What holds a truck crane's plastic oil tank down on its tray?

- The tank is 320 mm wide and has a groove round it, 10 mm deep, with a floor 43 mm wide.
- Across the groove's floor the tank measures 300 mm. The top of that floor is 745 mm above the tray, with corners of 20 mm radius.
- The tray is 6 mm thick and has two M6 tapped holes, 352 mm apart, one on each side of the tank.
- A full tank weighs about 130 kg. Allow for a net upward pull of its own weight on rough roads.
- Above the fixing points on the tray, nothing may stand proud of the tank.
- It must come off for changing the tank. Road salt. 400 a year.

One strap over the top does the job with two screws. I bend it from 40 × 4 mm S355 flat bar and zinc it against salt. The bar lies in the groove with about 1.5 mm free on each side, and its outer face stays 6 mm below the tank's skin.

The upper bends have a 20 mm inner radius, the same as the groove, so the strap does not dig into the plastic. At the bottom it turns outward into two feet, each with a 6.6 mm hole for its M6 screw.

Pull hardly matters: 650 N a side on 160 mm² is 4 MPa. The feet decide the thickness. Each screw sits 24 mm out from the strap's upright, so the foot bends with 650 N × 24 mm = 15.6 Nm, which is 175 MPa in 4 mm bar, as the hole leaves 33.4 mm of its width there. That is half of S355's yield.

The model, in CadQuery:

```python
"""Tank strap. The tray's top face is at z = 1465, and the middle of the tank's width at y = 0."""

import cadquery as cq

TANK_W = 320
TANK_Z = 1465
TANK_TOP = 2220
STRAP_W = 40
STRAP_T = 4
STRAP_R = 20
STRAP_SCREW = 176
GROOVE = 10
STRAP_HALF, STRAP_TOP, STRAP_LOW, STRAP_TOE = TANK_W / 2 - GROOVE + STRAP_T / 2, TANK_TOP - GROOVE + STRAP_T / 2, TANK_Z + STRAP_T / 2, STRAP_SCREW + 20
FOOT_R, BEND_R = 6, STRAP_R + STRAP_T / 2

path = (
    cq.Workplane("YZ")
    .moveTo(-STRAP_TOE, STRAP_LOW)
    .lineTo(-STRAP_HALF - FOOT_R, STRAP_LOW)
    .tangentArcPoint((-STRAP_HALF, STRAP_LOW + FOOT_R), relative=False)
    .lineTo(-STRAP_HALF, STRAP_TOP - BEND_R)
    .tangentArcPoint((-STRAP_HALF + BEND_R, STRAP_TOP), relative=False)
    .lineTo(STRAP_HALF - BEND_R, STRAP_TOP)
    .tangentArcPoint((STRAP_HALF, STRAP_TOP - BEND_R), relative=False)
    .lineTo(STRAP_HALF, STRAP_LOW + FOOT_R)
    .tangentArcPoint((STRAP_HALF + FOOT_R, STRAP_LOW), relative=False)
    .lineTo(STRAP_TOE, STRAP_LOW)
)

strap = (
    cq.Workplane("XZ", origin=(0, -STRAP_TOE, STRAP_LOW))
    .rect(STRAP_W, STRAP_T)
    .sweep(path)
    .copyWorkplane(cq.Workplane("XY", origin=(0, 0, TANK_Z + STRAP_T)))
    .pushPoints([(0, -STRAP_SCREW), (0, STRAP_SCREW)])
    .hole(2 * 3.3, 5)
)

result = strap
```
